We want a fixed scale that shows how far a positioner's boom is raised, readable without power. One a machine, 20 a year.

Datum is the boom's pivot axis, with angles counted up from level. The scale goes on the flat, painted outer face of a steel side plate 30 thick, which can be tapped. That face is free from radius 110 to 380, between level and 65°. A pointer with its tip at radius 320 moves 16 in front of the face. It sweeps from 5.5° to 36°, always 4° below the boom's own angle.

The operator needs to tell 2° apart from a few steps away. Expect grinding dust and knocks from hoses, but no load.

Two degrees at radius 320 is 11 mm, which is easy to see, but the ticks themselves must be seen too. Ticks 0.5 wide span only 0.6 of a minute of arc from 3 m, where the eye needs about 1, and bare engraving has little contrast. So they are 1.5 wide, which spans 1.7, and black. I laser-cut and engrave the scale from 2 mm aluminium, anodise it, and then fill the engraving with black paint.

It is an arc from radius 315 to 370, over 62°. The ticks start at 318, just under the pointer's tip, and run outward, so the pointer doesn't hide them. They stand every 2° from 6° to 56°, 8 long, with 14 at the boom's tens, which are 6°, 16° and so on. The pointer's lowest place is half a degree under the first tick.

Two M5 screws hold it, at radius 358 and at 3° and 59°, outside the ticks.

Without figures the reader has to count ticks, and figures for the pointer's true angle leave 4° to add for the boom. So the long ticks at 6°, 16°, 26° and 36° bear the boom's own angle, from 10 to 40, and nobody has to add. The figures are upright, 15 high and centred on radius 350, and are engraved and filled like the ticks. The long ticks at 46° and 56° bear none, as the pointer doesn't get there. The pointer passes 14 in front of the scale, so it must be read square on.

CAD program (FreeCAD, mm):

```python
"""Lift scale."""

import math
import FreeCAD as App
import Part
from FreeCAD import Vector

CLEAR = {3: 3.2, 4: 4.5, 5: 5.5, 6: 6.6, 8: 9, 10: 11, 12: 13.5, 16: 17.5, 20: 22, 24: 25}  # ISO 273
SCALE_T, TICK_W, TICK_DEEP = 2, 1.5, 0.3  # the engraving is filled with black paint after anodising
SCALE_R, SCALE_ARC, SCALE_M, SCALE_SCREWS = (315, 370), (0, 62), 5, (3, 59)
SCALE_TICKS = range(6, 57, 2)
TICK_IN = 3
TICK_L = (8, 14)  # plain ticks, and those at each ten degrees of the boom
POINTER_LAG = 4  # the pointer stands this far below the boom's angle
FIGURES, FIGURE_R = range(10, 41, 10), 350  # the boom's own angles
FIGURE, FIGURE_W, FIGURE_PITCH = (8, 15), 2, 11  # a numeral's size, its stroke, and the step to the next
STROKES = {  # from end to end, in a frame that reaches from -1 to 1 both ways
    "0": ((-1, -1, -1, 1), (-1, -1, 1, -1), (1, -1, 1, 1), (-1, 1, 1, 1)),
    "1": ((0, -1, 0, 1),),
    "2": ((-1, 1, 1, 1), (1, 0, 1, 1), (-1, 0, 1, 0), (-1, -1, -1, 0), (-1, -1, 1, -1)),
    "3": ((1, -1, 1, 1), (-1, -1, 1, -1), (-1, 0, 1, 0), (-1, 1, 1, 1)),
    "4": ((1, -1, 1, 1), (-1, 0, 1, 0), (-1, 0, -1, 1)),
}
Z = Vector(0, 0, 1)


def polar(radius, angle):
    return Vector(radius * math.cos(math.radians(angle)), radius * math.sin(math.radians(angle)), 0)


SCALE_HOLES = [polar(SCALE_R[1] - 12, a) for a in SCALE_SCREWS]


def holes(points, d):
    return [Part.makeCylinder(d / 2, SCALE_T, point) for point in points]


def sector(inner, outer, start, end):
    return Part.Face(Part.Wire([
        Part.makeCircle(outer, Vector(), Z, start, end),
        Part.makeLine(polar(outer, end), polar(inner, end)),
        Part.makeCircle(inner, Vector(), Z, start, end),
        Part.makeLine(polar(inner, start), polar(outer, start)),
    ]))


def ticks(angles, radius):
    marks = []
    for angle in angles:
        length = TICK_L[(angle + POINTER_LAG) % 10 == 0]
        tick = Part.makeBox(length, TICK_W, TICK_DEEP, Vector(radius, -TICK_W / 2, SCALE_T - TICK_DEEP))
        marks.append(tick.rotated(Vector(), Z, angle))
    return marks


def figures(angles, radius):
    """Upright figures for the boom's angles, each in line with its tick."""
    w, h = [(side - FIGURE_W) / 2 for side in FIGURE]
    numbers = []
    for angle in angles:
        centre = polar(radius, angle - POINTER_LAG)
        for numeral, shift in zip(str(angle), (-FIGURE_PITCH / 2, FIGURE_PITCH / 2)):
            for x0, y0, x1, y1 in STROKES[numeral]:
                corner = centre + Vector(
                    shift + x0 * w - FIGURE_W / 2, y0 * h - FIGURE_W / 2, SCALE_T - TICK_DEEP
                )
                numbers.append(
                    Part.makeBox((x1 - x0) * w + FIGURE_W, (y1 - y0) * h + FIGURE_W, TICK_DEEP, corner)
                )
    return numbers[0].multiFuse(numbers[1:]).removeSplitter()


scale = sector(*SCALE_R, *SCALE_ARC).extrude(Vector(0, 0, SCALE_T))
scale = scale.cut(holes(SCALE_HOLES, CLEAR[SCALE_M]))
scale = scale.cut(ticks(SCALE_TICKS, SCALE_R[0] + TICK_IN))
scale = scale.cut(figures(FIGURES, FIGURE_R))

result = scale.removeSplitter()
Part.show(result)
```
